- Takes a small motor's drive to a filament feeder's shaft, at a reduction of 2.9 to 3.1. The user also turns it with a thumb.
- Datum: the shaft's shoulder, x toward the motor.
- Shaft seat: knurled, 6 mm, x 0 to 6.3.
- Pinion: steel, 17 teeth, module 0.5, 20°, 16.85 mm away, x 1.5 to 10.5. A set screw sticks out of it from x 7.
- A lever's cheek moves past at up to x 1.3, beyond 5.7 mm from the axis.
- Housing: a 12 mm boss at x 6.5, a wall at x 7, and 15 mm of radius.
- Stall: 0.38 N m, 31 N at the teeth.
- Runs almost dry in indoor air, up to 45 °C.
- 2,000 a year here; a single feeder that sells in larger numbers uses it too.

Acetal runs on steel with little grease and barely swells. With a second product sharing the gear, a small mould pays, so it is moulded, through three gates in a ring on the hub so that it comes out round.

Fifty teeth give 50/17 = 2.94. They are 4 mm wide, from x 2.5 to 6.5, clear of the lever's cheek and of the pinion's set screw. At stall the tooth root sees 31 / (4 x 0.5 x 0.41) = 38 MPa, which acetal stands for short spells. The teeth are cut 0.06 mm thin, and the centres are 0.1 mm over nominal, which leaves backlash for swelling.

A 2 mm web joins a 1.9 mm rim to a hub with 1.7 mm walls, instead of a thick disc that would sink as it cools. The rim's inside is 20 mm across for the same reason: at 16.5 mm the rim would be 3.6 mm thick, and the web that feeds it, little more than half as thick, would freeze first, so the rim would sink and pull the teeth out of true. The hub is 6 mm long for grip on the knurl, with a 5.92 mm bore, 0.08 mm tight. Its corners with the web are rounded to 0.45 mm.

CAD program (FreeCAD, mm):

```python
"""Gear. Its axis is z, toward the motor, and the shaft's shoulder is at z 23."""

import math

import FreeCAD as App
import Part
from FreeCAD import Vector

MODULE = 0.5
GEAR_TEETH = 50
GEAR_BACKLASH = 0.06
GEAR_X, GEAR_W = 25.5, 4
GEAR_WEB, RIM_D, HUB_D, HUB_X, HUB_L, GEAR_BORE = 2, 20, 9.4, 23, 6, 5.92


def involute(z, module, teeth, backlash):
    """Outline of a spur gear of 20 degrees, with a tooth on +x."""
    pressure, pitch = math.radians(20), module * teeth / 2
    base, root, tip = pitch * math.cos(pressure), pitch - 1.25 * module, pitch + module

    def flank(r, tooth, side):
        roll = math.acos(base / r)
        half = (math.pi / 2 * module - backlash) / (2 * pitch) + math.tan(pressure) - pressure - math.tan(roll) + roll
        angle = 2 * math.pi * tooth / teeth + side * half
        return Vector(r * math.cos(angle), r * math.sin(angle), z)

    outline = []
    for k in range(teeth):
        outline += [
            Part.Arc(flank(root, k, -1), flank(pitch, k, -1), flank(tip, k, -1)).toShape(),
            Part.Arc(flank(tip, k, -1), flank(tip, k, 0), flank(tip, k, 1)).toShape(),
            Part.Arc(flank(tip, k, 1), flank(pitch, k, 1), flank(root, k, 1)).toShape(),
            Part.Arc(flank(root, k, 1), flank(root, k + 0.5, 0), flank(root, k + 1, -1)).toShape(),
        ]
    return Part.Wire(outline)


gear = Part.Face(involute(GEAR_X, MODULE, GEAR_TEETH, GEAR_BACKLASH)).extrude(Vector(0, 0, GEAR_W))
gear = gear.cut(Part.makeCylinder(RIM_D / 2, GEAR_W, Vector(0, 0, GEAR_X)))

# web
web = Part.makeCylinder(RIM_D / 2, GEAR_WEB, Vector(0, 0, GEAR_X + (GEAR_W - GEAR_WEB) / 2))

# hub, tight on the shaft's knurl
hub = Part.makeCylinder(HUB_D / 2, HUB_L, Vector(0, 0, HUB_X))
bore = Part.makeCylinder(GEAR_BORE / 2, HUB_L, Vector(0, 0, HUB_X))

result = gear.fuse(web).fuse(hub).cut(bore).removeSplitter()
edges = [
    e
    for e in result.Edges
    if isinstance(e.Curve, Part.Circle) and GEAR_X + 0.6 < e.Curve.Center.z < GEAR_X + GEAR_W - 0.6
]
result = result.makeFillet(0.45, edges)
Part.show(result)
```
